A sensor lead leaves a round sheet-steel cover through a small clamp block, and this part gives the block a flat, threaded seat on the curve. The cover is 51 mm outside, 1.5 mm thick and 30.7 mm long. From its axis and rear end, the block's 22 x 21 mm foot lies 30 mm out and is centred 17 mm along. Two M3 screws, 14.6 mm apart across the cover, reach 4.5 mm below the foot and mustn't touch the sheet. Wires in a 6 mm sleeve pass inward 2 mm ahead of the block's centre. The lead's rubber sleeve, 9.5 mm across, lies 6.3 mm above the foot in a 9 mm slot open below, and fills the rear 7 mm of the block; it has to be gripped from underneath. The joint must keep out oil mist. Yearly quantity: 300.

Sheet 1.5 mm thick is too thin for a useful M3 thread, so the saddle supplies the depth. It is milled from S235, which welds readily to the steel cover.

The underside is hollowed to the cover's 25.5 mm radius. At 30 mm from the axis the flat top leaves 4.5 mm of steel in the middle and more toward the edges. At the screws there is at least 5.1 mm, so the 4.5 mm screw ends stay clear of the sheet.

The saddle is 27 mm long and 22 mm wide, and stays inside the cover's length. Its long top edges are rounded to only 0.5 mm, which leaves a flat 21 mm wide, the full width of the foot. A radius of 1.5 mm would leave 19 mm: the foot would overhang the flat by 1 mm on each side, over a gap that opens to 0.4 mm at the foot's edge. A bead of silicone round the foot keeps out the oil mist. A 6 mm hole passes the wire sleeve.

A pad 7 mm long, 8.6 mm wide and 2 mm high enters the block's slot. The rubber sleeve's underside would lie at 6.3 - 4.75 = 1.55 mm, so the pad presses 0.45 mm into it as the screws draw down.

CAD program (build123d, mm):

```python
"""Outlet saddle. The cover's axis is z, and the block sits toward -x.

z = 0 is the saddle's rear end, 2.5 mm ahead of the cover's rear end.
SADDLE_Z and OUTLET_Z count from a point 1.5 mm behind the cover's rear end.
"""

from build123d import *

MOTOR_SIDE = 58
SHELL_D = 51
SADDLE_Z, SADDLE_L, SADDLE_W, SADDLE_FACE, SADDLE_R = 4, 27, 22, 30, 0.5  # the radius leaves a flat as wide as the block's foot, 21 mm
OUTLET_Z = 18.5
OUTLET_L = 22
OUTLET_SCREWS = 14.6
SLEEVE_SUNK = 7
PAD_W = 8.6
PAD_H = 2
WIRE_HOLE_D = 6
WIRE_HOLE_X = 2


def cable_side(y, z, distance=MOTOR_SIDE / 2):
    """A plane on the block's side of the cover, at a distance from the axis, facing out."""
    return Plane((-distance, y, z), x_dir=(0, 0, 1), z_dir=(-1, 0, 0))


def saddle_outline():
    with BuildSketch() as profile:
        RectangleRounded(2 * SADDLE_FACE, SADDLE_W, SADDLE_R)
        Circle(SHELL_D / 2, mode=Mode.SUBTRACT)
        split(bisect_by=Plane.YZ, keep=Keep.BOTTOM)
    return profile.sketch


def saddle_pad():
    with BuildSketch(cable_side(0, OUTLET_Z - SADDLE_Z + (SLEEVE_SUNK - OUTLET_L) / 2, SADDLE_FACE)) as pad:
        Rectangle(SLEEVE_SUNK, PAD_W)
    return pad.sketch


with BuildPart() as saddle:
    extrude(saddle_outline(), SADDLE_L, dir=(0, 0, 1))
    with Locations(cable_side(0, OUTLET_Z - SADDLE_Z, SADDLE_FACE)):
        with GridLocations(0, OUTLET_SCREWS, 1, 2):
            Hole(3 / 2, SADDLE_W / 2)
        with Locations((WIRE_HOLE_X, 0)):
            Hole(WIRE_HOLE_D / 2, SADDLE_W / 2)
    extrude(saddle_pad(), PAD_H)

result = saddle.part
```
